- Last gear of a robot's forearm roll. It turns a hollow shaft, and must work with a thin second wheel that springs turn against it to remove play.
- Heights from its rear face. It fills a 22 mm stack between a 74 mm tube and the inner ring of a 70 × 90 mm bearing, whose outer ring begins at 84 mm diameter.
- Shaft 69.985 mm, with a 6 × 6 × 16 mm key at 3 to 19 mm.
- Driving pinion: module 1.25, 17 teeth, 70.625 mm away, at −1 to 18 mm.
- Second wheel: bore 80.00 mm, at 13 to 18 mm; a ring 1.5 mm thick for a 78.4 mm groove keeps it there.
- Eight springs, 6 mm thick and 14 mm long fitted, 82 N each, centred on the joint face at 48 mm radius.
- A 4 mm pin aligns both wheels for assembly, at 52 mm radius, midway between two springs and in line with a tooth.
- Room: 64 mm radius up to 19 mm, then 42.5 mm radius, in oil. Peak 120 N m.
- 1,500 a year.

The centre distance gives 96 teeth. The main wheel takes 13 mm of the pinion's width and leaves 5 for the thin one. The peak load puts 120 / 0.06 = 2,000 N on the teeth, and in one direction the springs add 8 × 82 × 48 / 60 = 525 N, so peak tooth force is 2,525 N.

A 79.96 mm hub runs on from the teeth to 22 mm. The second wheel turns on it with 0.04 mm of play, the ring sits in a groove at 18.15 mm, and the hub's end meets the bearing's inner ring while staying inside the outer one. Over the keyway's corners the groove leaves only 1.3 mm, the thinnest place. The groove is 1.6 mm wide, from 18.15 to 19.75 mm: at 1.5 mm it would be no wider than the ring is thick, and the ring might not go in.

Each spring lies half in this wheel, in a pocket 3.1 mm deep. The pockets are 9.2 mm wide, so that the cutter's corner radii lie outside the spring and its end bears on a flat. A 4 mm hole takes the setting pin.

16MnCr5 is turned from hollow bar, hobbed and case-hardened. Bore, hub and faces are ground, since the second wheel slides on the hub and the joint face, and the bore centres the teeth on the shaft.

CAD program (build123d, mm):

```python
"""J4 output wheel. Its rear face lies at z = 16."""

import math
from typing import NamedTuple
from build123d import *

UP = Plane.XY
PITCH = {3: 0.5, 4: 0.7, 5: 0.8, 6: 1, 8: 1.25, 10: 1.5, 16: 2}  # ISO 261 coarse
KEYS = {8: (2, 1.2, 1), 12: (4, 2.5, 1.8), 14: (5, 3, 2.3), 19: (6, 3.5, 2.8), 70: (6, 3.5, 2.8)}  # DIN 6885: width, depth in shaft and hub; the thin-walled 70 takes the key of a 19
LEAD_IN = 0.4
SLIP = 0.04


def polar(radius, angle, about=(0, 0)):
    return about[0] + radius * math.cos(math.radians(angle)), about[1] + radius * math.sin(math.radians(angle))


def ring(d, angles, first=0):
    """Points on a circle: so many evenly spaced, or at the angles given."""
    return tuple(polar(d / 2, a) for a in ([first + 360 * k / angles for k in range(angles)] if isinstance(angles, int) else angles))


def oblong(u0, u1, v0, v1, r):
    """The corner circles of a rounded rectangle."""
    return (u1 - r, v0 + r, r), (u1 - r, v1 - r, r), (u0 + r, v1 - r, r), (u0 + r, v0 + r, r)


class Cut(NamedTuple):
    """A machined feature, cut from top down to floor: bore, seat, drill, plunge, back face, ream or tap at points, or a flat, pocket or groove round circles."""
    kind: str
    side: Plane
    at: tuple
    d: float
    top: float
    floor: float
    blind: bool = False
    fine: float = 0

    @property
    def down(self):
        return math.copysign(1, self.floor - self.top)

    @property
    def pitch(self):
        return self.fine or PITCH[self.d]

    def about(self, u, v):
        return self._replace(at=tuple((p[0] + u, p[1] + v, *p[2:]) for p in self.at))


class Round(NamedTuple):
    """A turned shape from z = start: steps of (diameter, up to z), outside and inside."""
    start: float
    outside: tuple
    inside: tuple = ()

    @property
    def end(self):
        return self.outside[-1][1]


class Teeth(NamedTuple):
    module: float
    count: int
    start: float
    end: float
    thinned: float = 0.06  # modules off each tooth: a mesh bears 0.165 modules of growth, ovality and centre error before it binds

    @property
    def radius(self):
        return self.module * self.count / 2

    @property
    def tip(self):
        return self.module * (self.count + 2)

    @property
    def backlash(self):
        return self.thinned * self.module


ROLL_TEETH, SPLIT_TEETH = Teeth(1.25, 96, 16, 29), Teeth(1.25, 96, 29, 34)
SPLIT_SPRING = {"wire": 1.2, "outer": 6, "active_coils": 7, "free_length": 17, "fitted_length": 14}  # 82 N each
SPRING_RADIUS, SPRING_ANGLES = 48, [22.5 + 45 * k for k in range(8)]
TWIN_SPRING_RADIUS = 21
SNAP_RING = (78.4, 84, 1.5)
SNAP_PLAY = 0.1  # the groove is wider than the ring by this
ROLL_WHEEL = Round(ROLL_TEETH.start, ((ROLL_TEETH.tip, ROLL_TEETH.end), (80 - SLIP, 38)), ((70, 38),))  # keyed, and clamped between the tube and the bearing
SPLIT_WHEEL = Round(SPLIT_TEETH.start, ((SPLIT_TEETH.tip, SPLIT_TEETH.end),), ((80, SPLIT_TEETH.end),))
SNAP_RING_AT = SPLIT_WHEEL.end + 0.15
ROLL_KEY = (70, 27, 16)  # shaft, middle, length


def outline(circles, less=0):
    """The convex face round circles (u, v, r) that are listed anticlockwise, drawn in by less."""
    circles = [(u, v, r - less) for u, v, r in circles]
    if len(circles) == 1:
        return Face(Wire.make_circle(circles[0][2], Plane(circles[0][:2])))
    pairs = list(zip(circles, circles[1:] + circles[:1]))
    normals = [math.degrees(math.atan2(b[1] - a[1], b[0] - a[0]) - math.acos((a[2] - b[2]) / math.dist(a[:2], b[:2]))) for a, b in pairs]
    rim = []
    for (a, b), this, following in zip(pairs, normals, normals[1:] + normals[:1]):
        rim.append(Edge.make_line(polar(a[2], this, a), polar(b[2], this, b)))
        if b[2]:
            rim.append(Edge.make_three_point_arc(*(polar(b[2], this + k * ((following - this) % 360), b) for k in (0, 0.5, 1))))
    return Face(Wire(rim))


def polygon(points):
    return Face(Wire.make_polygon(points))


def prism(side, shape, start, end, mode=Mode.ADD):
    shapes = shape if isinstance(shape, list) else [shape]
    extrude([side.offset(start) * face for face in shapes], amount=end - start, dir=side.z_dir, mode=mode)


def machine(cuts, side=None):
    """Cuts the features; seats get a lead-in, and blind threads the tap drill's run-out and point."""
    for cut in cuts:
        plane, r = side or cut.side, cut.d / 2
        if cut.kind in ("flat", "pocket"):
            prism(plane, outline(cut.at), cut.top, cut.floor, Mode.SUBTRACT)
            continue
        if cut.kind == "groove":
            prism(plane, outline(cut.at, -r) - outline(cut.at, r), cut.top, cut.floor, Mode.SUBTRACT)
            continue
        wall = [(r + LEAD_IN, cut.top), (r, cut.top + cut.down * LEAD_IN)] if cut.kind == "seat" else [(r, cut.top)]
        end = [(0, cut.floor)]
        if cut.blind:
            core, more = (r - cut.pitch / 2, 2 * cut.pitch) if cut.kind == "tap" else (r - 0.1, 1)
            end = [(core, cut.floor), (core, cut.floor + cut.down * more), (0, cut.floor + cut.down * (more + 0.364 * core))]
        tool = Solid.revolve(Plane.XZ * polygon([(0, cut.top), *wall, (r, cut.floor), *end]), 360, Axis.Z)
        add([plane.location * Pos(*p) * tool for p in cut.at], mode=Mode.SUBTRACT)


def contour(start, steps, way, lead=LEAD_IN):
    """The (r, z) points along turned steps, with a lead-in on each outer corner; way is 1 outside and -1 inside."""
    points, radii = [], [d / 2 for d, _ in steps]
    for k, (r, (_, end)) in enumerate(zip(radii, steps)):
        before = lead if k == 0 else min(lead, max(0, way * (r - radii[k - 1]) - 0.1))
        after = lead if k == len(steps) - 1 else min(lead, max(0, way * (r - radii[k + 1]) - 0.1))
        points += [(r - way * before, start), (r, start + before)] if before else [(r, start)]
        points += [(r, end - after), (r - way * after, end)] if after else [(r, end)]
        start = end
    return points


def profile(shape):
    """The outside and inside contours of a Round."""
    return contour(shape.start, shape.outside, 1), contour(shape.start, shape.inside, -1)


def turn(outside, inside=()):
    inside = inside or [(0, outside[0][1]), (0, outside[-1][1])]
    revolve(Plane.XZ * polygon([*outside, *inside[::-1]]), Axis.Z)


def half_gap(module, count, r, backlash):
    """Half the angle of an involute tooth gap at radius r; 20 degrees pressure angle."""
    involute = lambda a: math.tan(a) - a
    pitch, pressure = module * count / 2, math.radians(20)
    return math.degrees(math.pi / 2 / count + backlash / 2 / pitch - involute(pressure) + involute(math.acos(min(1, pitch * math.cos(pressure) / r))))


def gap_face(flank):
    """A tooth gap from the points of one flank, root first; the last four are an arc and its run-out."""
    other = [(x, -y) for x, y in flank]
    rim = [Edge.make_line(flank[0], other[0]), Edge.make_line(flank[-1], other[-1])]
    for points in flank, other:
        rim += [Edge.make_three_point_arc(*points[-4:-1]), Edge.make_line(*points[-2:])]
        rim += [Edge.make_line(*points[:2])] if len(points) > 4 else []
    return Face(Wire(rim))


def hob(teeth):
    """Spur teeth, one of them on +x. They are finish-hobbed, not ground"""
    root, tip = teeth.radius - 1.25 * teeth.module, teeth.tip / 2
    low = max(root, teeth.radius * math.cos(math.radians(20)))
    radii = [root] * (low > root) + [low, teeth.radius, tip + 0.05, tip + 0.3 * teeth.module]
    gap = gap_face([polar(r, half_gap(teeth.module, teeth.count, r, teeth.backlash)) for r in radii])
    prism(UP, [Rot(0, 0, 360 * (k + 0.5) / teeth.count) * gap for k in range(teeth.count)], teeth.start, teeth.end, Mode.SUBTRACT)


def keyway(bore, start, end):
    width, _, depth = KEYS[bore]
    prism(UP, polygon([(0, -width / 2), (bore / 2 + depth, -width / 2), (bore / 2 + depth, width / 2), (0, width / 2)]), start, end, Mode.SUBTRACT)


def turned(shape, cuts=(), teeth=None, key=None):
    """A turned piece with its holes, its spur teeth, and the keyway (bore, from, to) of its hub."""
    with BuildPart() as piece:
        turn(*profile(shape))
        if teeth:
            hob(teeth)
        if key:
            keyway(*key)
        machine(cuts)
    return piece.part


def spring_pockets(radius, angles, face, way):
    """Half of each spring lies in either wheel; one end bears on this wheel, the other on the second wheel."""
    half, r = SPLIT_SPRING["fitted_length"] / 2, SPLIT_SPRING["outer"] / 2
    pocket = oblong(radius - r - 1.6, radius + r + 1.6, *sorted((way * half, -way * (half + 1))), 1.6)
    return [Cut("pocket", UP, tuple((*polar(v, angle + 90, polar(u, angle)), c) for u, v, c in pocket), 0, face, face + way * (r + 0.1)) for angle in angles]


SETTING_HOLE, TWIN_SETTING_HOLE = (ring(2 * radius + 8, (180,)) for radius in (SPRING_RADIUS, TWIN_SPRING_RADIUS))  # a pin holds both wheels' teeth in line until the pinion is in
ROLL_WHEEL_CUTS = [*spring_pockets(SPRING_RADIUS, SPRING_ANGLES, ROLL_TEETH.end, -1), Cut("drill", UP, SETTING_HOLE, 4, ROLL_TEETH.end, ROLL_TEETH.start)]


def make_ring(bore, d, width):
    with BuildPart() as washer:
        turn([(d / 2, 0), (d / 2, width)], [(bore / 2, 0), (bore / 2, width)])
    return washer.part


with BuildPart() as wheel:
    add(turned(ROLL_WHEEL, ROLL_WHEEL_CUTS, ROLL_TEETH, (ROLL_KEY[0], ROLL_WHEEL.start, ROLL_WHEEL.end)))
    add(Pos(0, 0, SNAP_RING_AT) * make_ring(*SNAP_RING[:2], SNAP_RING[2] + SNAP_PLAY), mode=Mode.SUBTRACT)

result = wheel.part
```
